The radio stop receiver of a test rover needs a perch behind the equipment shelf, where its aerial is clear and people can see it.

Datum: the shelf's rear edge and underside, on the bracket's centreline.
- Fixing: two M4 threads in the 4 mm shelf, 16 mm in from the edge and 44 mm apart, reached from below.
- Receiver: 45 g, foot 28 × 50 mm, held by two M3 screws 40 mm apart across the bracket. Its centre is 64 mm behind the edge and its seat 93 mm above the underside.
- Its lead leaves downward through the seat; the M8 plug, about 10 mm across, needs 30 mm free below.
- It should not shake on rough ground, and should survive a hand leaning on its end with 50 N.
- Two a year.

A Z-shaped strip reaches all three places: a foot under the shelf, an upright behind its edge and a flat top for the receiver. Two bends in 3 mm 5052-H32 make it, an alloy that folds without cracking at an inner radius of one thickness.

A plain strip would nod. So upright and top have their edges folded over as 16 mm flanges, which turn them into channels 88 mm wide. The flanges stop 20 mm from the main corners, which leaves at least 14 mm of flat beside each bend, so the press tool can get in.

That leaves plain strip, 70 mm wide, at the bends. A hand at the end brings 50 N × 98 mm = 4.9 N m there, on 70 × 3² / 6 = 105 mm³: 47 MPa. The foot carries more where its screws pass, 124 mm from the end: 50 N × 124 mm = 6.2 N m, on (70 − 2 × 4.5) × 3² / 6 = 91.5 mm³, makes 68 MPa. Both are well below the yield of about 190 MPa.

The receiver's screws go into M3 threads in the sheet, which is enough for 45 g. A 12 mm hole between them passes the lead.

The part in FreeCAD (millimetres):

```python
"""Rear bracket.

x points to the rear from the upright's rear face, 10 mm behind the shelf's edge; z points up from the foot's underside, 3 mm below the shelf's.
The constants count from the rover's origin, where the shelf's edge is at x = 556 and its underside at z = 765.
"""

import FreeCAD as App
import Part
from FreeCAD import Vector

CLEAR = {3: 3.4, 4: 4.5, 5: 5.5, 6: 6.6}  # ISO 273 medium
SHELF_Z = 765
PERCH_W = 70
PERCH_T = 3
PERCH_FOOT = 528
PERCH_X = 566
PERCH_TOP = 858
PERCH_END = 664
RADIO_X = 620
PERCH_SCREWS, PERCH_FLANGE, PERCH_RELIEF = [(540, -22), (540, 22)], 16, 20
UP = Vector(0, 0, 1)
DOWN = Vector(0, 0, -1)
AFT = Vector(1, 0, 0)
LEFT = Vector(0, -1, 0)


def rods(points, way, d, length):
    return [Part.makeCylinder(d / 2, length, Vector(*p), way) for p in points]


def outline(points, placement):
    """A closed face through corners (u, v); a third number is a radius on that corner."""
    corners = [Vector(p[0], p[1], 0) for p in points]
    bends = []
    for i, p in enumerate(points):
        corner = corners[i]
        r = p[2] if len(p) > 2 else 0
        start = corner + (corners[i - 1] - corner).normalize() * r
        end = corner + (corners[(i + 1) % len(corners)] - corner).normalize() * r
        middle = None
        if r:
            # all the rounded corners are square
            centre = start + end - corner
            middle = centre + (corner - centre).normalize() * r
        bends.append((start, middle, end))
    edges = []
    for i, (start, middle, end) in enumerate(bends):
        edges.append(Part.LineSegment(bends[i - 1][2], start).toShape())
        if middle is not None:
            edges.append(Part.Arc(start, middle, end).toShape())
    face = Part.Face(Part.Wire(edges))
    face.Placement = placement
    return face


def channel_plan(width, height, t, placement):
    """A folded U, its back on v = 0, with inner radii of one thickness."""
    half = [(width / 2, 0, 2 * t), (width / 2, height), (width / 2 - t, height), (width / 2 - t, t, t)]
    return outline(half + [(-p[0], *p[1:]) for p in half[::-1]], placement)


RADIO_SCREW = 20

t, low = PERCH_T, SHELF_Z - PERCH_T
side = [(PERCH_FOOT, low), (PERCH_X, low, 2 * t), (PERCH_X, PERCH_TOP - t, t), (PERCH_END, PERCH_TOP - t), (PERCH_END, PERCH_TOP),
        (PERCH_X - t, PERCH_TOP, 2 * t), (PERCH_X - t, SHELF_Z, t), (PERCH_FOOT, SHELF_Z)]
upright = App.Placement(Vector(0, PERCH_W / 2, 0), App.Rotation(AFT, UP, LEFT, "XYZ"))
bracket = outline([(p[0] - PERCH_X, p[1] - low, *p[2:]) for p in side], upright).extrude(LEFT * PERCH_W)

# edge flanges
top = App.Placement(Vector(PERCH_RELIEF, 0, PERCH_TOP - low), App.Rotation(LEFT, DOWN, AFT, "XYZ"))
back = App.Placement(Vector(-t, 0, PERCH_RELIEF), App.Rotation(LEFT, AFT, UP, "XYZ"))
flanges = [
    channel_plan(PERCH_W + 6 * t, PERCH_FLANGE, t, top).extrude(AFT * (PERCH_END - PERCH_X - PERCH_RELIEF)),
    channel_plan(PERCH_W + 6 * t, PERCH_FLANGE, t, back).extrude(UP * (PERCH_TOP - low - 2 * PERCH_RELIEF)),
]
bracket = bracket.multiFuse(flanges).removeSplitter()

holes = rods([(x - PERCH_X, y, 0) for x, y in PERCH_SCREWS], UP, CLEAR[4], t)
holes += rods([(RADIO_X - PERCH_X, s * RADIO_SCREW, PERCH_TOP - low) for s in (-1, 1)], DOWN, 3, t)
holes += rods([(RADIO_X - PERCH_X, 0, PERCH_TOP - low)], DOWN, 12, t)

result = bracket.cut(holes)
Part.show(result)
```
